When our robot docks, a sprung tongue presses two contacts against it and charges the battery at 29 V and 15 A. Please design the robot's side of one contact; both poles use the same piece, so 300 a year.

Take the contact's axis and the front face of its insulating block as the datum. The block is 12 mm thick, with a 6.6 mm hole on the axis. On that face there is room for a radius of 14 mm. The other pole's axis is 48 mm away. The tongue arrives within 1 mm sideways. Against the block's back lies a metal door, 2.5 mm thick, with a 22 mm hole round the axis; behind the block at least 40 mm is free. There the lead ends in an M6 ring terminal, 0.8 mm thick, which must stay tight through years of vibration and must not be clamped against the block itself. Air is dusty and sometimes damp.

The piece is a round pad on a stud, so it is turned and threaded from bar in one go. Brass C360 conducts well and cuts cleanly. It is left bare.

The pad is 24 mm across and 4 mm high. It covers the tongue's 1 mm of error many times over and leaves 24 mm between the poles.

The M6 stud reaches 28 mm back. Behind the 12 mm block it takes a nut, the terminal, a spring washer and a second nut: 5.2 + 0.8 + 1.6 + 5.2 = 12.8 mm, so about 3 mm stands out. The terminal is thus clamped metal to metal, clear of the door.

A relief of 4.6 mm diameter ends the thread 11 mm behind the face, inside the block, so the first nut runs home. It is also the thinnest section: 15 A over 16.6 mm² is 0.9 A/mm².

CAD program (build123d, mm):

```python
"""Charge contact."""

import math
from build123d import *

LEAD_IN = 0.5
CONTACT_RELIEF = (-11, -9)


def turned(profile):
    """Revolves points (radius, z) about z."""
    with BuildSketch(Plane.XZ) as half:
        Polygon(*profile, align=None)
    revolve(half.sketch, Axis.Z)


def stepped(*steps, chamfer=LEAD_IN):
    """Points (radius, z) along steps (diameter, from, to), with a chamfer on each corner that stands out by more than 1.4."""
    points = []
    for k, (d, z0, z1) in enumerate(steps):
        way = math.copysign(1, z1 - z0)
        for z, other, inward in ((z0, k - 1, 1), (z1, k + 1, -1)):
            drop = way * (d - steps[other][0]) / 2 if 0 <= other < len(steps) else 9
            edge = [(d / 2 - way * chamfer, z), (d / 2, z + inward * way * chamfer)]
            points += edge[::inward] if drop > 1.4 else [(d / 2, z)]
    return points


CONTACT_L = 28
CONTACT_PROFILE = [(0, -CONTACT_L), *stepped((6, -CONTACT_L, CONTACT_RELIEF[0]), (4.6, *CONTACT_RELIEF), (6, CONTACT_RELIEF[1], 0), (24, 0, 4)), (0, 4)]

with BuildPart() as contact:
    turned(CONTACT_PROFILE)

result = contact.part
```
